- Holds the optics that read a wafer's edge from below, and those that tell whether a wafer is there
- Datum: the wafer's axis of rotation; heights from the top of a base plate 19 thick (mm)
- Wafer's back at +4; nothing may stand above 0
- Plate: slot 6.5 wide along y=-41.5, ending at x=-6; opening 48×12 about x=-95; below, 4 mm dowels stand out 4 at (-95,-52) and (-45,-52); M4 threads at (-21.5,-49.5), right through, and (-125,-44), 7.5 deep
- Lens array 33×4×14, images 1:1 over 32
- Filter glass 38×7.8×1 above it
- Line sensor 41.6×9.8×3 under x=-95, pin rows 10.16 apart, cells about 2 above its board
- Three glass rods 2×20 at x=-25.5, -16 and -12; under each a 3.2 mm emitter or detector on the same board
- Board screws M3: (-115,-52), (-68,-36), (-34,-52), (-8.5,-50)
- Stray light and static charge are harmful
- 150 a year

One piece should hold lens, filter and sensor in line, so that nothing needs focusing. It is milled from black antistatic polycarbonate: black against stray light, antistatic because a wafer passes 5 mm above.

A blade 6.1 wide rises through the slot and widens to a head round the lens. Its top stays 1 below the plate's.

The lens images over 32, from the wafer at +4 to the cells at -28. The board must therefore lie at -30, which makes the flange under the plate 11 thick. The lens stands on a floor at -19, in a slot 4.2 wide that leaves 0.1 each side for the bond. A slit 3 wide passes the light down to the sensor's chamber. The filter has its own seat, 1 deep.

The rods sit in 2.1 bores, and the emitter and detectors below them in bores of 3.4, so light reaches them mainly through the glass.

One round hole and one slot take the dowels, so their spacing is free.

The part in build123d (millimetres):

```python
"""Sensor insert."""

from math import atan2, degrees
from build123d import *

RAIL_THREAD = 6.35
CLEAR = {2.5: 2.9, 3: 3.4, 4: 4.5, RAIL_THREAD: 6.8}
WASHER = {3: (3.2, 7, 0.5), 4: (4.3, 9, 0.8)}  # ISO 7089: bore, outside, thickness
WASHER_CBORE = 9.5
LEAD_IN = 0.5
SLIP, GLUE_LINE = 0.02, 0.1  # play on a diameter; a bond's thickness
DOWEL_D = 4
DOWEL_SLIP = (DOWEL_D + SLIP, 10)
DOWEL_SLOT = (6, 4.05)  # length and width, for the second dowel of each pair
BASE_T = 19
SLOT_Y, SLOT_W, SLOT_END, SLOT_R = -41.5, 6.5, -6, 1.6
INSERT_TOP_Z, INSERT_PLAY = -1, 0.2
EYES_X, GUIDE_D = [-25.5, -16, -12], 2  # light guides of detector, emitter, detector: is a wafer there?
BAFFLES_X, BAFFLE_W, BAFFLE_DEPTH = [-22.5, *EYES_X[1:]], 2.5, 0.5
TRAP_X, TRAP_W, TRAP_DEPTH = -35.5, 10, 6
GUIDE_L, GUIDE_BORE = 20, GUIDE_D + GLUE_LINE
GUIDE_Z = INSERT_TOP_Z - BAFFLE_DEPTH - GUIDE_L
EYE_BORE = 3.4
FLANGE_LEFT, FLANGE_RIGHT, FLANGE_FRONT, FLANGE_REAR, FLANGE_T, FLANGE_R = -132, -4.5, -56, -32, 11, 3
APRON_LEFT, APRON_FRONT = -35, -64.5  # the flange reaches under a gap in the plate, from y=-62 to -60.75
INSERT_SCREWS = [(-21.5, -49.5), (-125, -44)]
INSERT_DOWELS = [(-95, -52), (-45, -52)]
INSERT_SCREW_L = 25  # in the through thread, where its tip ends flush with the plate's top; the blind thread takes a screw of 12
INSERT_SEAT_Z = WASHER[4][2] - INSERT_SCREW_L
SENSOR_Z = -BASE_T - FLANGE_T
ARRAY_X = -95
ARRAY_L = 41.6
ARRAY_H = 3
ARRAY_ROWS = 10.16
HEAD_L = 48
HEAD_W = 12
HEAD_INSET = 2.5
NECK_R = 2.2
LENS_L = 33
LENS_W = 4
LENS_Z = -19
FILTER_T = 1
FILTER_SEAT, SLIT_W = (40, 8.2, 1.5), 3  # length, width and corner radius; the light path under the lens
CHAMBER_PLAY, CHAMBER_R = 1, 2.5
CHAMBER_Z = SENSOR_Z + ARRAY_H + CHAMBER_PLAY
SENSOR_BOARD_SCREWS = [(-115, -52), (-68, -36), (-34, -52), (-8.5, -50)]
FLIP = Rot(180, 0, 0)
DOWN = (Align.CENTER, Align.CENTER, Align.MAX)


def bored(d, depth):
    Cylinder(d / 2, depth, align=DOWN, mode=Mode.SUBTRACT)


def drilled(d, depth):
    bored(d, depth)
    with Locations((0, 0, -depth)):
        Cone(0, d / 2, 0.3 * d, align=DOWN, mode=Mode.SUBTRACT)


def on_level(points, z, turn=Location()):
    return [Pos(p[0], p[1], z) * turn for p in points]


def span(x0, x1, y0, y1, r=0, mode=Mode.ADD):
    """A rectangle between its edges."""
    with Locations(((x0 + x1) / 2, (y0 + y1) / 2)):
        if r:
            RectangleRounded(x1 - x0, y1 - y0, r, mode=mode)
        else:
            Rectangle(x1 - x0, y1 - y0, mode=mode)


def dowel_slot(pair, mode=Mode.ADD):
    """Takes the second dowel and points at the first, so that their pitch is free."""
    (x0, y0), (x1, y1) = pair
    with Locations((x1, y1)):
        SlotOverall(*DOWEL_SLOT, rotation=degrees(atan2(y1 - y0, x1 - x0)), mode=mode)


def corners(sketch, points):
    return [sketch.vertices().sort_by_distance((*p, 0))[0] for p in points]


half = SLOT_W / 2 - INSERT_PLAY
eyes = [(x, SLOT_Y) for x in EYES_X]
with BuildPart() as insert:
    with BuildSketch(Plane.XY.offset(SENSOR_Z)) as flange:
        span(FLANGE_LEFT, FLANGE_RIGHT, FLANGE_FRONT, FLANGE_REAR)
        span(APRON_LEFT, FLANGE_RIGHT, APRON_FRONT, FLANGE_REAR)
        fillet(flange.vertices(), FLANGE_R)
    extrude(amount=FLANGE_T)
    with BuildSketch(Plane.XY.offset(-BASE_T)) as blade:
        span(ARRAY_X, SLOT_END - 2 * INSERT_PLAY, SLOT_Y - half, SLOT_Y + half, SLOT_R)
        head_end = ARRAY_X + HEAD_L / 2 - HEAD_INSET
        span(ARRAY_X - HEAD_L / 2 + HEAD_INSET, head_end, SLOT_Y - HEAD_W / 2 + INSERT_PLAY, SLOT_Y + HEAD_W / 2 - INSERT_PLAY, LEAD_IN)
        fillet(corners(blade, [(head_end, SLOT_Y - half), (head_end, SLOT_Y + half)]), NECK_R)
    extrude(amount=BASE_T + INSERT_TOP_Z)
    with Locations(*[(x, SLOT_Y, INSERT_TOP_Z) for x in BAFFLES_X]):
        Box(BAFFLE_W, SLOT_W, BAFFLE_DEPTH, align=DOWN, mode=Mode.SUBTRACT)
    with Locations((TRAP_X, SLOT_Y, INSERT_TOP_Z)):
        Box(TRAP_W, SLOT_W, TRAP_DEPTH, align=DOWN, mode=Mode.SUBTRACT)
    with Locations(*on_level(eyes, SENSOR_Z, FLIP)):
        Hole(GUIDE_BORE / 2)
        drilled(EYE_BORE, GUIDE_Z - SENSOR_Z)
    # Seats of filter and lens, light path, and the array's chamber
    with BuildSketch(Plane.XY.offset(INSERT_TOP_Z)), Locations((ARRAY_X, SLOT_Y)):
        RectangleRounded(*FILTER_SEAT)
    extrude(amount=-FILTER_T, mode=Mode.SUBTRACT)
    with BuildSketch(Plane.XY.offset(INSERT_TOP_Z)), Locations((ARRAY_X, SLOT_Y)):
        SlotCenterToCenter(LENS_L, LENS_W + 2 * GLUE_LINE)
    extrude(amount=LENS_Z - INSERT_TOP_Z, mode=Mode.SUBTRACT)
    with BuildSketch(Plane.XY.offset(SENSOR_Z)), Locations((ARRAY_X, SLOT_Y)):
        SlotOverall(LENS_L, SLIT_W)
    extrude(amount=LENS_Z - SENSOR_Z, mode=Mode.SUBTRACT)
    with BuildSketch(Plane.XY.offset(SENSOR_Z)), Locations((ARRAY_X, SLOT_Y)):
        RectangleRounded(ARRAY_L + 2 * CHAMBER_PLAY, ARRAY_ROWS + 2 * CHAMBER_PLAY, CHAMBER_R)
    extrude(amount=CHAMBER_Z - SENSOR_Z, mode=Mode.SUBTRACT)
    # Dowel and screw holes
    with BuildSketch(Plane.XY.offset(SENSOR_Z)):
        with Locations(INSERT_DOWELS[0]):
            Circle(DOWEL_SLIP[0] / 2)
        dowel_slot(INSERT_DOWELS)
    extrude(amount=FLANGE_T, mode=Mode.SUBTRACT)
    with Locations(*on_level(INSERT_SCREWS, SENSOR_Z, FLIP)):
        CounterBoreHole(CLEAR[4] / 2, WASHER_CBORE / 2, INSERT_SEAT_Z - SENSOR_Z)
    with Locations(*on_level(SENSOR_BOARD_SCREWS, SENSOR_Z, FLIP)):
        bored(3, FLANGE_T)

result = insert.part
```
